Keep a bronze lead nut in its block. The nut's flange lies at the bottom of a round seat, 34 mm across, and leaves 5 mm of depth up to the block's face, which is a travel stop: nothing may rise above it. Below are six M3 threads in the aluminium, on a 26 mm circle, the first 30° from the horizontal; the flange has clearance holes to match. M3 × 12 screws with heads 5.5 mm across and 3 mm high are in stock.

A 14 mm lead screw turns in the middle and must run clear. The nut pulls outward with as much as 2,650 N when the carriage is wound into its stop. The surroundings are greasy and dusty. One per slide, 1,500 a year.

With 2,650 N shared by six screws, each head pulls with 442 N. Set straight on the bronze flange, the heads would load it at six small places; a steel ring spreads the force over the whole face.

The ring is 33.8 mm across, 0.2 mm under its seat, and 4.6 mm thick. Counterbores 6 mm wide and 3.2 mm deep sink the heads below the face. That leaves 1.4 mm under each head, sheared at about 442 / (π × 5.5 × 1.4) = 18 N/mm², which is little for steel. The 3.4 mm holes match the 26 mm circle. An 18 mm bore clears the screw by 2 mm all round and still leaves 1 mm beside the counterbores.

A ring that fills the 5 mm of depth has no room for tolerances. With 0.2 mm on the seat's depth and 0.1 mm each on the flange and the ring, it can stand 0.4 mm above the stop face. The ring is thinner by that 0.4 mm, so at worst it lies flush.

It is turned from free-cutting steel, drilled and blackened, which with the grease is enough against rust. Edges are broken by 0.3 mm.

The part in FreeCAD (millimetres):

```python
"""Retaining ring."""

import math
import FreeCAD as App
import Part
from FreeCAD import Vector

EDGE_BREAK = 0.3  # on machined edges that a hand meets
RING_SEAT_D = 34
RING_D = RING_SEAT_D - 0.2
RING_BORE = 18
RING_THICKNESS = 4.6  # 0.4 under the depth left for it, so that tolerances can't lift it above the stop face
RING_CIRCLE, RING_SCREWS, RING_START = 26, 6, 30
RING_COUNTERBORE, RING_COUNTERBORE_DEPTH = 6, 3.2
M3_CLEARANCE = 3.4
RING_HOLES = [(RING_CIRCLE / 2 * math.cos(a), RING_CIRCLE / 2 * math.sin(a)) for a in (math.radians(RING_START + k * 360 / RING_SCREWS) for k in range(RING_SCREWS))]


ring = Part.makeCylinder(RING_D / 2, RING_THICKNESS)
ring = ring.cut(Part.makeCylinder(RING_BORE / 2, RING_THICKNESS))
ring = ring.makeChamfer(EDGE_BREAK, [e for e in ring.Edges if isinstance(e.Curve, Part.Circle)])
for x, y in RING_HOLES:
    ring = ring.cut(Part.makeCylinder(M3_CLEARANCE / 2, RING_THICKNESS, Vector(x, y, 0)))
    ring = ring.cut(Part.makeCylinder(RING_COUNTERBORE / 2, RING_COUNTERBORE_DEPTH, Vector(x, y, RING_THICKNESS - RING_COUNTERBORE_DEPTH)))

result = ring
Part.show(result)
```
